This is both figure and chassis of a rolling toy lamb. Datum: rear axle at the body's mid-plane, X forward, Y up, Z right; the floor is 30 mm below.

- Gear motor, upright: gearbox 22.5 mm wide, 18.8 thick, Y -11.3 to 26.3. Above it is a round neck, 21.6 diameter; below, a tab 5.4 x 3 to Y -17. Top at Y 55.
- Cell holder 31 x 57 x 16, upright, centred at (40.6, 78.6), back at Z 6.5.
- Rocker switch at (0, 83.4), facing left: cut-out 13 x 19.4, bezel 15 x 21, case 12.5 deep.
- Front axle: 8 mm rod turning at (62.9, 3.3).
- Wheels: 60 mm; inner faces at Z ±12 rear, ±13 front.
- 15 mm stick-on eyes at (96, 73.5), both sides.

A child may push 50 N through either axle. All leads run on the right. Dry rooms, school paint, no tools. We need 2,000 a year.

One plate can carry everything if it is about as thick as the gearbox, so I take 18 mm MDF, left bare for paint. It is routed in one set-up with every pocket open to the left, then tumbled to break the edges.

The motor window is 22.8 mm wide, which leaves 0.15 mm a side for glue on about 1,000 mm2; at 1 MPa that holds 1,000 N against the 50 N push. Two 4 mm ledges over the gearbox's shoulders and a pocket for its tab set the axle square. Beside the gearbox 5.6 mm of wood remains.

The holder's seat ends on two ledges, with four crush ribs 0.15 mm tight. The switch gets its standard cut-out, with corner reliefs hidden under the bezel. The front axle turns in an 8.5 mm hole.

Most inside corners are 2.2 mm, just over a 4 mm cutter's radius. The hind foot ends 22.5 mm below the axle and clears the floor by about 7 mm. Scalloped arcs draw the fleece.

CAD program (FreeCAD, mm):

```python
"""Lamb body."""

import math
import FreeCAD as App
import Part
from FreeCAD import Vector

WHEELBASE = 63
PITCH = 3  # the body leans nose down by this angle
AXLE_BORE = 8.5  # running fit in the body
RIB_R = 0.3  # crest of a crush rib
LEAD_IN = 0.4  # chamfer at the mouth of each seat
BODY_T = 18
CORNER_R = 2.2  # inside corners, a little over the radius of a 4 mm cutter
HIND_LEG_W = 34
HIND_LEG_TOP = 13
HIND_FOOT_Y = -22.5
HIND_FOOT_R = 14
FRONT_LEG_W = 24
FRONT_FOOT_Y = -17
FRONT_FOOT_R = 10
BELLY_Y = 6
FLEECE = [
    [(-26.5, 25), (-27.5, 40.5)],  # thigh
    [(-41.5, 59), (-33, 74.5)],  # rump
    [(-36.5, 90.5), (-21.5, 103)],  # tail
    [(-20.5, 109.5), (-12, 118.5), (10, 120.5)],  # croup
    [(28, 128.5), (46.5, 121.5)],  # back
    [(56, 122.5), (66.5, 121), (78, 112), (84, 93)],  # shoulder
    [(96, 93), (104.5, 88), (108.5, 72.5)],  # forehead
]
NOSE_BRIDGE = (116, 65.5)  # straight from the forehead to here
MUZZLE_AND_CHEST = [(119, 48), (106.5, 43.5), (95.5, 45), (90, 39), (88, 24)]  # tangent arcs
CHEST_END_Y = 13
MOTOR_WINDOW_W = 22.8  # leaves 0.15 a side for the glue on the gearbox's flanks
MOTOR_WINDOW_TOP = 57.3
MOTOR_END_PLAY = 0.3  # under the gearbox
LEDGE_T, LEDGE_L = 4, 2  # two ledges over the gearbox's shoulders, at the right face and behind the wheel
TAB_POCKET_W, TAB_POCKET_Y = 7, -18  # the gearbox's end tab stops on its floor
HOLDER_X = 40.6
HOLDER_Y = 78.6
HOLDER_WINDOW_W, HOLDER_WINDOW_L = 29.6, 59.4
HOLDER_SEAT_W, HOLDER_SEAT_L = 31.4, 58.4  # behind the window, which leaves the holder two ledges to stop on
HOLDER_FOOT_L = 57.8  # at the foot of the seat its corners close round the holder's, and take out the end play
HOLDER_RIB_Y, HOLDER_RIB_H = 20, 2.5  # four short crush ribs at the foot of the seat grip the holder's floor
HOLDER_CRUSH = 0.15  # of each rib: the holder goes in with about 65 N
LEAD_NOTCH_W = 10
LEAD_NOTCH_TOP = 113.3
SWITCH_Y = 83.4
CUT_OUT_W, CUT_OUT_L = 13, 19.4  # panel cut-out of the KCD1 rocker switch, for a thick panel
CUT_OUT_EAR = 0.4  # the cutter runs on at each corner, so that the ends are flat under the spring arms
RELIEF_D, RELIEF_AT, RELIEF_DEPTH = 4, (5.1, 8), 13  # room for the switch's corners, under its bezel
GEARBOX_END = -11.3
GEARBOX_TOP = 26.3
GEARBOX_R = 5
NECK_D = 21.6
END_TAB_T = 3
HOLDER_W = 31
HOLDER_BACK = 6.5  # Z of its back
FRONT_AXLE_AT = (WHEELBASE * math.cos(math.radians(PITCH)), WHEELBASE * math.sin(math.radians(PITCH)))
HOLDER_SEAT_DEPTH = BODY_T / 2 + HOLDER_BACK
TAB_POCKET_DEPTH = (BODY_T + END_TAB_T) / 2
LEDGE_DEPTH = BODY_T - LEDGE_T
LEDGE_SPAN = 2 * math.sqrt((NECK_D / 2) ** 2 - (BODY_T / 2 - LEDGE_T) ** 2)  # the round neck lies on both ledges' edges
RELIEFS = [(i * RELIEF_AT[0], SWITCH_Y + j * RELIEF_AT[1]) for i, j in ((1, 1), (1, -1), (-1, -1), (-1, 1))]
THROUGH = 2 * BODY_T
left = -BODY_T / 2  # motor, switch, holder and cells go in from this side


def line(start, end):
    return Part.LineSegment(Vector(*start), Vector(*end)).toShape()


def arc(start, through, end):
    return Part.Arc(Vector(*start), Vector(*through), Vector(*end)).toShape()


def tangent_arc(before, end):
    """An arc that carries on smoothly from the end of the edge before it."""
    start = before.valueAt(before.LastParameter)
    chord = Vector(*end) - start
    toward = before.tangentAt(before.LastParameter) + chord / chord.Length
    return arc(start, start + toward * (chord.Length / toward.Length**2), end)


def fillet_polyline(points, radius):
    """An open polyline whose square corners are rounded."""
    edges = []
    start = Vector(*points[0])
    for previous, point, following in zip(points, points[1:], points[2:]):
        corner = Vector(*point)
        back = (Vector(*previous) - corner).normalize()
        on = (Vector(*following) - corner).normalize()
        through = corner + (back + on) * (radius * (1 - math.sqrt(0.5)))
        edges.append(line(start, corner + back * radius))
        start = corner + on * radius
        edges.append(arc(corner + back * radius, through, start))
    edges.append(line(start, points[-1]))
    return edges


def prism(edges, depth):
    """A closed outline, extruded from the left face."""
    face = Part.Face(Part.Wire(edges))
    face.translate(Vector(0, 0, left))
    return face.extrude(Vector(0, 0, depth))


def rounded_box(width, length, depth, x, y):
    """A box from the left face, centred on x and y, with round upright edges."""
    box = Part.makeBox(width, length, depth, Vector(x - width / 2, y - length / 2, left))
    return box.makeFillet(CORNER_R, [e for e in box.Edges if e.BoundBox.ZLength > 1])


def lamb():
    hind, front = HIND_LEG_W / 2, FRONT_LEG_W / 2
    front_x = FRONT_AXLE_AT[0]
    start = (-hind, HIND_LEG_TOP)
    creases = [start]
    edges = []
    for through, end, *further in FLEECE:
        edges.append(arc(start, through, end))
        for point in further:
            edges.append(tangent_arc(edges[-1], point))
        start = further[-1] if further else end
        creases.append(start)
    edges.append(line(start, NOSE_BRIDGE))
    chest_end = (front_x + front, CHEST_END_Y)
    for point in [*MUZZLE_AND_CHEST, chest_end]:
        edges.append(tangent_arc(edges[-1], point))
    armpit, groin = (front_x - front, HIND_LEG_TOP), (hind, HIND_LEG_TOP)
    edges += fillet_polyline(
        [chest_end, (front_x + front, FRONT_FOOT_Y), (front_x - front, FRONT_FOOT_Y), armpit], FRONT_FOOT_R
    )
    edges.append(arc(armpit, ((armpit[0] + groin[0]) / 2, BELLY_Y), groin))
    edges += fillet_polyline([groin, (hind, HIND_FOOT_Y), (-hind, HIND_FOOT_Y), creases[0]], HIND_FOOT_R)
    creases += [chest_end, armpit, groin]
    solid = prism(edges, BODY_T)
    # the upright edges have their middles at Z = 0
    upright = [e for e in solid.Edges if any((e.CenterOfMass - Vector(*c)).Length < 0.01 for c in creases)]
    return solid.makeFillet(CORNER_R, upright)


def gearbox_outline():
    """Round the gearbox's end, from shoulder to shoulder; the reliefs keep the ledges' undersides square."""
    side = MOTOR_WINDOW_W / 2
    bottom = GEARBOX_END - MOTOR_END_PLAY
    relief_y = GEARBOX_TOP - CORNER_R
    relief_end = relief_y - CORNER_R
    return [
        arc((side, GEARBOX_TOP), (side + CORNER_R, relief_y), (side, relief_end)),
        *fillet_polyline([(side, relief_end), (side, bottom), (-side, bottom), (-side, relief_end)], GEARBOX_R),
        arc((-side, relief_end), (-side - CORNER_R, relief_y), (-side, GEARBOX_TOP)),
    ]


def motor_seat():
    """The gear motor's way in from the left, down to the ledges."""
    side = MOTOR_WINDOW_W / 2
    top = [(-side, GEARBOX_TOP), (-side, MOTOR_WINDOW_TOP), (side, MOTOR_WINDOW_TOP), (side, GEARBOX_TOP)]
    return prism(gearbox_outline() + fillet_polyline(top, CORNER_R), LEDGE_DEPTH)


def motor_window():
    """The ledges stop the gearbox's shoulders upward; with the tab's pocket they seat it on three points, axle square."""
    side = MOTOR_WINDOW_W / 2
    ledge_top = GEARBOX_TOP + LEDGE_L
    gearbox = prism(gearbox_outline() + [line((-side, GEARBOX_TOP), (side, GEARBOX_TOP))], THROUGH)
    neck = Part.makeBox(
        LEDGE_SPAN, LEDGE_L + 2 * CORNER_R, THROUGH, Vector(-LEDGE_SPAN / 2, GEARBOX_TOP - CORNER_R, left)
    )
    motor = rounded_box(
        MOTOR_WINDOW_W, MOTOR_WINDOW_TOP - ledge_top, THROUGH, 0, (MOTOR_WINDOW_TOP + ledge_top) / 2
    )
    return [gearbox, motor, neck]


def tab_pocket():
    return rounded_box(TAB_POCKET_W, -TAB_POCKET_Y, TAB_POCKET_DEPTH, 0, TAB_POCKET_Y / 2)


def holder_window():
    window = rounded_box(HOLDER_WINDOW_W, HOLDER_WINDOW_L, THROUGH, HOLDER_X, HOLDER_Y)
    notch = Part.makeCylinder(
        LEAD_NOTCH_W / 2, THROUGH, Vector(HOLDER_X, LEAD_NOTCH_TOP - LEAD_NOTCH_W / 2, left)
    )
    return [window, notch]


def holder_seat():
    return rounded_box(HOLDER_SEAT_W, HOLDER_SEAT_L, HOLDER_SEAT_DEPTH - HOLDER_RIB_H, HOLDER_X, HOLDER_Y)


def holder_grip():
    """The foot of the seat: three bays, whose round corners leave a rib where they meet."""
    height = (HOLDER_SEAT_W - HOLDER_W) / 2 + HOLDER_CRUSH
    flank = math.sqrt((CORNER_R + RIB_R) ** 2 - (CORNER_R + RIB_R - height) ** 2)
    lap = CORNER_R - flank
    end_bay = HOLDER_FOOT_L / 2 - HOLDER_RIB_Y + lap
    grip = rounded_box(HOLDER_SEAT_W, 2 * (HOLDER_RIB_Y + lap), HOLDER_SEAT_DEPTH, HOLDER_X, HOLDER_Y)
    for i in (1, -1):
        y = HOLDER_Y + i * (HOLDER_FOOT_L - end_bay) / 2
        grip = grip.fuse(rounded_box(HOLDER_SEAT_W, end_bay, HOLDER_SEAT_DEPTH, HOLDER_X, y))
    grip = grip.removeSplitter()
    crests = [
        e
        for e in grip.Edges
        if e.BoundBox.ZLength > 1 and abs(abs(e.CenterOfMass.y - HOLDER_Y) - HOLDER_RIB_Y) < RIB_R
    ]
    return grip.makeFillet(RIB_R, crests)


def switch_window():
    """The switch's case goes in free; only its spring arms press on the ends."""
    side, end = CUT_OUT_W / 2, CUT_OUT_L / 2
    ear_x = side - CORNER_R
    ear_y = end + CUT_OUT_EAR - CORNER_R
    flat = ear_x - math.sqrt(CORNER_R**2 - (end - ear_y) ** 2)  # half the flat between the ears
    half = [
        arc((side, ear_y), (ear_x, end + CUT_OUT_EAR), (flat, end)),
        line((flat, end), (-flat, end)),
        arc((-flat, end), (-ear_x, end + CUT_OUT_EAR), (-side, ear_y)),
        line((-side, ear_y), (-side, -ear_y)),
    ]
    other_half = [e.rotated(Vector(0, 0, 0), Vector(0, 0, 1), 180) for e in half]
    window = prism(half + other_half, THROUGH)
    window.translate(Vector(0, SWITCH_Y, 0))
    return window


body = lamb()
axle_hole = Part.makeCylinder(AXLE_BORE / 2, THROUGH, Vector(*FRONT_AXLE_AT, left))
for cutter in (
    *motor_window(),
    *holder_window(),
    switch_window(),
    motor_seat(),
    tab_pocket(),
    holder_seat(),
    holder_grip(),
    axle_hole,
):
    body = body.cut(cutter)
body = body.removeSplitter()

left_face = min(body.Faces, key=lambda f: f.CenterOfMass.z)
mouths = [w for w in left_face.Wires if not w.isSame(left_face.OuterWire)]
body = body.makeChamfer(LEAD_IN, [edge for mouth in mouths for edge in mouth.Edges])

for x, y in RELIEFS:
    body = body.cut(Part.makeCylinder(RELIEF_D / 2, RELIEF_DEPTH, Vector(x, y, left)))

result = body.removeSplitter()
Part.show(result)
```
